Hold a sight glass behind a window in a sloping steel panel.

- Datum: the middle of the window, on the panel's inner face. The window is 19 mm wide and 104 mm high.
- The glass is a 15 mm tube between two brass blocks, each 25 mm wide. The blocks' rear faces lie 31 mm behind the panel.
- Each block has two M4 threads in its rear face, 7 mm either side of the middle and 59 mm above or below it.
- Hose fittings stick out backward from the blocks, from 66 mm above and below the middle.
- The panel carries two M4 welded studs, 10 mm long, 28 mm either side of the middle. At the panel each has a weld flange, 5.5 mm across and 0.8 mm high.
- Pressure pushes the blocks apart with 53 N.
- Coolant colour must be easy to judge through the window.
- Room: 60 mm either side.
- Quantity: 4,000 a year.

The two blocks must be held in line, so that nothing bends the glass. One piece across both does that: a hat-shaped strip of 1 mm DC01, laser cut and folded.

Its web lies 31 mm behind the panel, flat against both blocks. The 53 N acts within 4 mm of the middle of the hat's section, so it bends the clamp little. The hat is 38 mm wide inside, so the blocks go in with 6.5 mm to spare on each side. At 130 mm long it ends 65 mm from the middle, 1 mm short of the hose fittings.

The feet reach 37 mm out, under the nuts on the studs. Their holes are 6.5 mm for M4 studs, and those for the block screws are 4.5 mm. The studs' weld flanges set the larger size: 6 mm holes would have only 0.25 mm of play round each, and studs welded from a template can stray by about 0.5 mm. At 6.5 mm the play is 0.5 mm all round, and takes up that scatter without straining the glass. The nuts need their 10 mm flanges, which still reach 1.25 mm past the hole's edge when a stud is 0.5 mm off.

The web fills the view behind the tube, so I powder coat the clamp white. Coolant then shows its colour against a light ground.

The model, in CadQuery:

```python
"""Glass clamp."""

import cadquery as cq

T = 1
WINDOW_L = 104
GLASS_SPAN = WINDOW_L + 2
BLOCK_H = 30
BLOCK_SCREW_X = 7
BLOCK_SCREW_Z = 6
CLAMP_W, CLAMP_H, CLAMP_L, CLAMP_STUD = 38, BLOCK_H + 1, GLASS_SPAN + 4 * BLOCK_SCREW_Z, 28

half, foot = CLAMP_W / 2, CLAMP_STUD + 9

# Half of the folded strip, bent with an inside radius of T, then mirrored
clamp = (
    cq.Workplane("XZ")
    .moveTo(0, -CLAMP_H)
    .hLineTo(half - T)
    .tangentArcPoint((T, T))
    .vLineTo(-2 * T)
    .tangentArcPoint((2 * T, 2 * T))
    .hLineTo(foot)
    .vLineTo(-T)
    .hLineTo(half + 2 * T)
    .tangentArcPoint((-T, -T))
    .vLineTo(-CLAMP_H + T)
    .tangentArcPoint((-2 * T, -2 * T))
    .hLineTo(0)
    .mirrorY()
    .extrude(CLAMP_L / 2, both=True)
)

clamp = (
    clamp.copyWorkplane(cq.Workplane("XY"))
    .rarray(2 * CLAMP_STUD, 1, 2, 1)
    .hole(6.5)  # 0.5 mm of play round a stud's weld flange
    .rarray(2 * BLOCK_SCREW_X, GLASS_SPAN + 2 * BLOCK_SCREW_Z, 2, 2)
    .hole(4.5)
)

result = clamp
```
